A drummer sits for an hour at a time on this pad, which lies on a flat plywood disc 288 mm across under a sewn cover of 1 mm vinyl. Four steel flanges, 19 mm across and 1.3 mm high, stand on the disc 47 mm from its centre and mustn't be felt; the finished seat is 290 mm across, and the pad should be 40 to 60 mm thick. Up to 1,000 N rests on it, often toward the front edge, and 50,000 are needed a year.

Comfort asks for depth in the middle and no hard edge under the thighs. The pad is 51 mm thick, flat on top out to a radius of 95 mm, then crowned so that it falls about 3.5 mm toward the rim, where a 10 mm radius rounds it off. The crown also helps the cover lie smooth when it is pulled down.

I use polyurethane foam of about 50 kg/m³, moulded to shape. Spread over the flat middle, 1,000 N is about 35 kPa; whether the foam keeps the flanges from being felt after an hour must be tried by sitting on it.

The mould is shut by a lid that forms the flat underside, ready for gluing to the board. The side widens from 284 mm at the top to 288 mm at the board, so the pad leaves the mould easily and its lower edge meets the board's.

The part in CadQuery (millimetres):

```python
"""Cushion. Heights are from the underside of the 12 mm plywood disc, so the pad's own underside is at z = 12."""

import math
import cadquery as cq

SEAT_D = 290
SEAT_H = 64
CROWN_AT = 95
CROWN_R = 320
SHOULDER_R = 11
VINYL_T = 1
BOARD_T = 12
TOP_R = SEAT_D / 2 - 2 * VINYL_T
inset = VINYL_T
bottom = BOARD_T
flare = 2 * VINYL_T

r, crown = TOP_R - inset, CROWN_R - inset
top, edge = (CROWN_AT, SEAT_H - inset), (r, SEAT_H - CROWN_R + math.sqrt(crown**2 - (r - CROWN_AT)**2))


def on_arc(center, radius, angle):
    return (center[0] + radius * math.cos(angle), center[1] + radius * math.sin(angle))


# Shoulder arc, tangent to the flared side and to the crown
shoulder = SHOULDER_R - inset
crown_center = (CROWN_AT, SEAT_H - CROWN_R)
lean = math.atan2(flare, edge[1] - bottom)
side = (edge[0] - crown_center[0]) * math.cos(lean) + (edge[1] - crown_center[1]) * math.sin(lean)
turn = lean + math.acos((side - shoulder) / (crown - shoulder))
shoulder_center = on_arc(crown_center, crown - shoulder, turn)

result = (
    cq.Workplane("XZ")
    .moveTo(0, bottom)
    .lineTo(r + flare, bottom)
    .lineTo(*on_arc(shoulder_center, shoulder, lean))
    .threePointArc(
        on_arc(shoulder_center, shoulder, (lean + turn) / 2),
        on_arc(shoulder_center, shoulder, turn),
    )
    .threePointArc(on_arc(crown_center, crown, (turn + math.pi / 2) / 2), top)
    .lineTo(0, SEAT_H - inset)
    .close()
    .revolve(360, (0, 0, 0), (0, 1, 0))
)
```
